- Carries and cools a servo driver: 40 W, air 40 °C, metal below 85 °C. 20,000 a year.
- Datum: x up, y out from the cabinet wall, z across. Places are x/y.
- Wall: two M4, x 4 and 145, z 6, driven from the front.
- Power board: underside z 27.6; M3 at 13/45, 109/43, 137/121, 19/63, 86.5/68.5, 11/121, 60/121, 118.5/121.
- Hot parts, seated at z 21.2: module 44.4 × 22, 54/88, two M3 39 apart; bridge 22 × 18.5, 96/100, one M3; resistor 80 × 20, 75/22.3, two M3 72 apart.
- Thermistor: M3, 38/65, z 20.5.
- Fan 50 × 50 × 10: 54/79.5, M3 40 apart; lead hole 8 mm, 54/54.5.
- Cover: ends x 0 and 150; edge z 25.7, beyond y 80 z 21.7; snap tabs 13 wide, 2 thick, down to z 19, with windows 8 wide, y 26 and 106, z 22.2 to 25.2; pegs y 11, 40.5, 89.5, 118.9, 1 wide (1.7 at the root of their ribs, inside the cover), 1.8 to 3.6 in from the ends, reaching 2.3 below the edge.
- Front panel: from y 130 on, z 17.5 to 65, except the corner below x 13 and z 34, which is left to the earth lug.
- Earth: two M4, x 6.2, y 144, z 19.4 and 28.6.
- Room: z 0 to 75.

So many fixings on one cooled plate favour a casting: an extrusion would need the bosses, rims and lug added. A380 flows into thin fins, and only seats and holes are machined.

The plate is 3 mm thick. Seventeen fins, 17.5 mm deep, taper from 3 to 1.6 mm so that they leave the die. They offer about 0.07 m², but the fan blows only between the fins at y 47 and 110.5, over about 0.03 m². So 40 W at a 45 K rise needs about 30 W/m²K: within a fan's reach in gaps this narrow, but with little to spare, and out of reach in still air. Measure a milled sample at 40 W before the die is cut. Eight fins are broken by a bay 54 mm long. The fan sits in it on four bosses, 7 mm off the plate, and the air leaves along the fins.

The fins nearer the wall are progressively shorter at their ends, so a slightly tilted screwdriver reaches the wall screws. Bridge and resistor screws come out between fins.

Module, bridge and resistor get seats raised by 0.7 mm, so the plate itself needs no milling. Rims at both ends carry the cover, with barbs for its windows and pockets for its pegs.

CAD program (CadQuery, mm):

```python
"""Heat sink. Origin and axes are the brief's, but in this program "up" means +y, out from the wall, "back" +z and "front" -z."""

import math
import cadquery as cq

BLEND = 0.5
CAST_DRAFT, CORE_DRAFT = 1.5, 3  # outside and inside
WALL = 2
LENGTH = 150
DEPTH = 65
SEAM = 130
FIN_H, PLATE_T, FOOT_T = 17.5, 3, 4.4
PLATE_Z = FIN_H + PLATE_T
FINS, FIN_FIRST, FIN_PITCH, FIN_ROOT, FIN_DRAFT = 17, 11.7, 7.06, 3, 2.3
FIN_FULL, FIN_SETBACK, FIN_FAR, FIN_CORNER = 10, 0.75, 147, 3  # the first ten fins are shorter, for a screwdriver at the foot
FIN_Y = [FIN_FIRST + k * FIN_PITCH for k in range(FINS)]
GAP_Y = [y + FIN_PITCH / 2 for y in FIN_Y]
PIP_X, PIP_D = [17.8 + k * 35.2 for k in range(4)], 5
FAN = 50
FAN_PITCH = 40
FAN_AT = (54, 79.5)
FAN_Z = 10.5
FAN_ROOM = 54
FAN_SCREWS = [(FAN_AT[0] + i * FAN_PITCH / 2, FAN_AT[1] + j * FAN_PITCH / 2) for i in (-1, 1) for j in (-1, 1)]
FAN_WAY, FAN_WAY_D = (FAN_AT[0], FAN_AT[1] - FAN / 2), 8
FOOT_SLOT_W, FOOT_SLOT_Z, FOOT_SLOT_X = 4.6, 6, 4
RIM_T, RIM_STEP, RIM_LOW, RIM_HIGH = 4.4, 80, 25.5, 21.5
TAB_Y = (26, 106)
TAB = 13
TAB_TIP = 19
TAB_SLIT = 1.2
TAB_WINDOW, BARB_Z, BARB = 8, (22.3, 24.8), 0.7
PEG_ROWS, PEG_X, PEG_L, PEG_T, PEG_PLAY = (0, 6, 16, 22), (1.8, 3.6), 2.3, 1.7, 0.15  # the cover's pegs lie half a pitch beyond these rows of its vents, and drop in behind the rim's lip
LUG_X, LUG_Z, LUG_TOP, LUG_THREAD, LUG_SCREWS = 12.5, (14.5, 33.5), 144, 6, [(6.2, 19.4), (6.2, 28.6)]
POWER_Z = 27.6
STANDOFFS = [(19, 63), (86.5, 68.5), (11, 121), (60, 121), (118.5, 121)]
BOARD_SCREWS, BOSS_D, BOSS_THREAD = [(13, 45), (109, 43), (137, 121)], 7, 6
SEAT_Z = PLATE_Z + 0.7  # milled seats
MODULE_AT, MODULE, MODULE_PITCH = (54, 88), (44.4, 22, 5.4), 39  # SDIP-25L
MODULE_SCREWS = [(MODULE_AT[0] + i * MODULE_PITCH / 2, MODULE_AT[1]) for i in (-1, 1)]
BRIDGE_AT, BRIDGE = (96, GAP_Y[12]), (22, 18.5, 3.5)  # GBU
BRIDGE_SETBACK = 2.25
THERMISTOR_AT = (38, 65)  # on the plate beside the module
RESISTOR_AT, RESISTOR, RESISTOR_PITCH = (75, GAP_Y[1]), (80, 20, 8), 72
RESISTOR_SCREWS = [(RESISTOR_AT[0] + i * RESISTOR_PITCH / 2, RESISTOR_AT[1]) for i in (-1, 1)]
VENT_FIRST = 8.6
VENT_PITCH = 4.9
PITCH = {2.2: 0.8, 2.5: 0.45, 3: 0.5, 4: 0.7, 6: 1}
UP, BACK, FRONT = (0, 1, 0), (0, 0, 1), (0, 0, -1)


def span(middle, size):
    return middle - size / 2, middle + size / 2


def block(x, y, z, along="z", draft=0, r=0):
    """A box between the limits; along that axis it runs from its first limit to its second and narrows by the draft."""
    limits, k = (x, y, z), "xyz".index(along)
    start, end = limits[k]
    origin = tuple(start if i == k else sum(limits[i]) / 2 for i in range(3))
    x_dir = tuple(int(i == (k + 1) % 3) for i in range(3))
    normal = tuple(math.copysign(1, end - start) if i == k else 0 for i in range(3))
    w, h = (abs(limits[(k + i) % 3][1] - limits[(k + i) % 3][0]) for i in (1, 2))
    face = cq.Sketch().rect(w, h)
    if r:
        face = face.vertices().fillet(r)
    return cq.Workplane(cq.Plane(origin, x_dir, normal)).placeSketch(face).extrude(abs(end - start), taper=draft)


def posts(places, d, length, way=BACK, draft=0):
    """Round posts or holes, d across at their start."""
    if draft:
        solids = [cq.Solid.makeCone(d / 2, d / 2 - lean(length, draft), length, cq.Vector(p), cq.Vector(way)) for p in places]
    else:
        solids = [cq.Solid.makeCylinder(d / 2, length, cq.Vector(p), cq.Vector(way)) for p in places]
    return cq.Workplane(obj=cq.Compound.makeCompound(solids))


def drill_depth(d, thread):
    """Full-diameter depth of the tap drill under a blind thread."""
    return thread + 3 * PITCH[d]


def tapped(places, d, thread, way):
    """Blind threads, with the tap drill's run-on and point."""
    core, deep = (d - PITCH[d]) / 2, drill_depth(d, thread)
    hole = turned([(0, 0), (d / 2, 0), (d / 2, thread), (core, thread), (core, deep), (0, deep + core * math.tan(math.radians(20)))]).val()
    return cq.Workplane(obj=cq.Compound.makeCompound([hole.moved(cq.Plane(p, normal=way).location) for p in places]))


def turned(profile):
    """A body of revolution about z through points (radius, z)."""
    return cq.Workplane("XZ").polyline(profile).close().revolve(360, (0, 0, 0), (0, 1, 0))


def prism(points, plane, length):
    """A polygon on the plane, drawn out along its normal."""
    return cq.Workplane(plane).polyline(points).close().extrude(length)


def level(y):
    """The plane at that height, facing up; a point (x, z) is (z, x) on it."""
    return cq.Plane((0, y, 0), BACK, UP)


def plan(points):
    return [(z, x) for x, z in points]


def at_z(points, z):
    return [(x, y, z) for x, y in points]


def at_y(points, y):
    return [(x, y, z) for x, z in points]


def lean(height, draft):
    return height * math.tan(math.radians(draft))


def fin_runs(k):
    """Where fin k starts and ends; those behind the fan are in two lengths."""
    back = FIN_SETBACK * max(FIN_FULL - k, 0)
    if abs(FIN_Y[k] - FAN_AT[1]) < FAN_ROOM / 2:
        return [(back, FAN_AT[0] - FAN_ROOM / 2), (FAN_AT[0] + FAN_ROOM / 2, FIN_FAR - back)]
    return [(back, FIN_FAR - back)]


def make_fin(start, end, y):
    run = lean(FIN_H, FIN_DRAFT)
    fin = (
        block((start, end), span(y, FIN_ROOT), (FIN_H, 0), draft=FIN_DRAFT)
        .edges("|Y and <Z")
        .filter(lambda e: abs(abs(e.Center().x - FAN_AT[0]) - FAN_ROOM / 2) > 2 * run)
        .fillet(FIN_CORNER)
    )
    half, foot = FIN_ROOT / 2, FIN_ROOT / 2 + 1.5 * BLEND
    tip = half - lean(2 * BLEND, FIN_DRAFT)
    outline = [(-foot, -BLEND), (foot, -BLEND), (foot, 0), (half, 0), (tip, 2 * BLEND), (-tip, 2 * BLEND), (-half, 0), (-foot, 0)]
    root = (
        cq.Sketch()
        .polygon([*outline, outline[0]])
        .vertices(cq.selectors.BoxSelector((-half - 0.01, -0.01, -1), (half + 0.01, 0.01, 1)))
        .fillet(BLEND)
    )
    plane = cq.Plane((start + BLEND, y, FIN_H), (0, -1, 0), (1, 0, 0))
    fin = fin.union(cq.Workplane(plane).placeSketch(root).extrude(end - start - 2 * BLEND))
    if y < FIN_Y[-1]:
        fin = fin.union(posts([(x, y, FIN_H) for x in PIP_X if start < x < end], PIP_D, FIN_H, FRONT, CAST_DRAFT))  # where the ejector pins bear
    return fin


def both_ends(x):
    return [x, (LENGTH - x[1], LENGTH - x[0])]


BRIDGE_SEAT = (span(BRIDGE_AT[0], BRIDGE[0] + 1), (BRIDGE_AT[1] - BRIDGE[1] / 2, BRIDGE_AT[1] + BRIDGE[1] / 2 - BRIDGE_SETBACK))
SEATS = [(span(MODULE_AT[0], MODULE[0] + 2), span(MODULE_AT[1], MODULE[1] - 2)), BRIDGE_SEAT, (span(RESISTOR_AT[0], RESISTOR[0] + 1), span(RESISTOR_AT[1], RESISTOR[1] + 1))]
SEAT_SCREWS = [*RESISTOR_SCREWS, *MODULE_SCREWS, BRIDGE_AT]
PEGS = [(y, RIM_LOW if y < RIM_STEP else RIM_HIGH) for y in (VENT_FIRST + (k + 0.5) * VENT_PITCH for k in PEG_ROWS)]  # y, and the rim's height there


def foot_holes(body):
    """Slot and hole for the two M4 wall screws."""
    slot = block((-FOOT_SLOT_W, FOOT_SLOT_X + FOOT_SLOT_W / 2), (0, FOOT_T), span(FOOT_SLOT_Z, FOOT_SLOT_W + 0.4), "y", CORE_DRAFT + 2, r=FOOT_SLOT_W / 2)
    hole = posts([(LENGTH - FOOT_SLOT_X - 1, 0, FOOT_SLOT_Z)], FOOT_SLOT_W + 0.7, FOOT_T, UP, CORE_DRAFT + 2)
    return body.cut(slot).cut(hole)


def heat_sink_blank():
    """Without the holes that are drilled."""
    foot = [(0, 0), (FOOT_T - lean(FIN_H, FIN_DRAFT), 0), (FOOT_T, FIN_H), (FOOT_T - lean(DEPTH - 1 - FIN_H, CAST_DRAFT), DEPTH - 1), (0, DEPTH - 1)]
    ends = [(0, FIN_H), (0.5, 0), (LENGTH - 0.5, 0), (LENGTH, FIN_H), (LENGTH - 0.7, DEPTH - 1), (0.7, DEPTH - 1)]
    sink = prism(foot, "YZ", LENGTH).intersect(prism(plan(ends), level(0), FOOT_T))
    sink = sink.union(block((0, LENGTH), (1, SEAM), (FIN_H, PLATE_Z), draft=CAST_DRAFT))
    for k, y in enumerate(FIN_Y):
        for run in fin_runs(k):
            sink = sink.union(make_fin(*run, y))
    sink = sink.union(posts(at_z(FAN_SCREWS, FIN_H), BOSS_D + 0.5, FIN_H - FAN_Z, FRONT, 2))
    # rims on which the cover stands, with a seat and a barb for each of its tabs
    for x in both_ends((0, RIM_T)):
        sink = (
            sink.union(block(x, (1, RIM_STEP), (FIN_H, RIM_LOW), draft=CAST_DRAFT))
            .union(block(x, (RIM_STEP - 2, SEAM), (FIN_H, RIM_HIGH), draft=CAST_DRAFT))
            .union(block(x, span(TAB_Y[1], TAB + 2), (FIN_H, RIM_LOW), draft=CAST_DRAFT))
        )
    for y in TAB_Y:
        for x in both_ends((-1, WALL + 0.2)):
            sink = sink.cut(block(x, span(y, TAB + 2 * TAB_SLIT), (TAB_TIP - 0.3, RIM_LOW)))
        barb = [(WALL + 0.3, BARB_Z[0]), (WALL - BARB, BARB_Z[0]), (WALL - BARB, BARB_Z[0] + 0.6), (WALL + 0.3, BARB_Z[1])]
        for points in (barb, [(LENGTH - x, z) for x, z in barb]):
            sink = sink.union(prism(plan(points), level(y - TAB_WINDOW / 2 + 0.5), TAB_WINDOW - 1))
    # earth lug, cored from behind
    sink = (
        sink.union(block((0, LUG_X), (FIN_Y[-1], LUG_TOP), (FIN_H, LUG_Z[0]), draft=CAST_DRAFT))
        .union(block((0, LUG_X), (SEAM - 2, LUG_TOP), (FIN_H, RIM_HIGH), draft=1))
        .union(block((0, LUG_X), (SEAM, LUG_TOP), (FIN_H, LUG_Z[1]), draft=1))
        .cut(block((2.6, LUG_X - 2.6), (SEAM + 2.2, LUG_TOP - LUG_THREAD), (LUG_Z[1], FIN_H + 0.5), draft=2.5, r=1.5))
    )
    # seats and bosses for the electronics
    for x, y in SEATS:
        sink = sink.union(block(x, y, (PLATE_Z, SEAT_Z)))
    sink = sink.union(posts(at_z(STANDOFFS + BOARD_SCREWS, PLATE_Z), BOSS_D, POWER_Z - PLATE_Z, BACK, 2))
    # inside corners on the plate, but for the long sides of the resistor's seat
    sink = (
        sink.edges(cq.selectors.BoxSelector((-1, -1, PLATE_Z - 0.01), (LENGTH + 1, SEAM - 0.5, PLATE_Z + 0.01)))
        .filter(lambda e: abs(e.Length() - RESISTOR[0] - 1) > 0.01)
        .fillet(BLEND)
    )
    for y, rim in PEGS:
        for x in both_ends((PEG_X[0] - PEG_PLAY, RIM_T + 0.8)):
            sink = sink.cut(block(x, span(y, PEG_T + 0.9), (rim, rim - PEG_L), draft=CORE_DRAFT))  # pocket behind the lip
    return foot_holes(sink)


result = (
    heat_sink_blank()
    .cut(posts(at_y(LUG_SCREWS, LUG_TOP), 4, LUG_THREAD + 1.5, (0, -1, 0)))  # M4
    .cut(tapped(at_z(STANDOFFS + BOARD_SCREWS, POWER_Z), 3, BOSS_THREAD, FRONT))
    .cut(posts(at_z(SEAT_SCREWS, SEAT_Z), 3, SEAT_Z - FIN_H, FRONT))  # M3
    .cut(posts([(*THERMISTOR_AT, PLATE_Z)], 3, PLATE_T, FRONT))  # M3
    .cut(posts(at_z(FAN_SCREWS, PLATE_Z), 3, PLATE_Z - FAN_Z, FRONT))  # M3
    .cut(posts([(*FAN_WAY, PLATE_Z)], FAN_WAY_D, PLATE_T, FRONT))
)
```
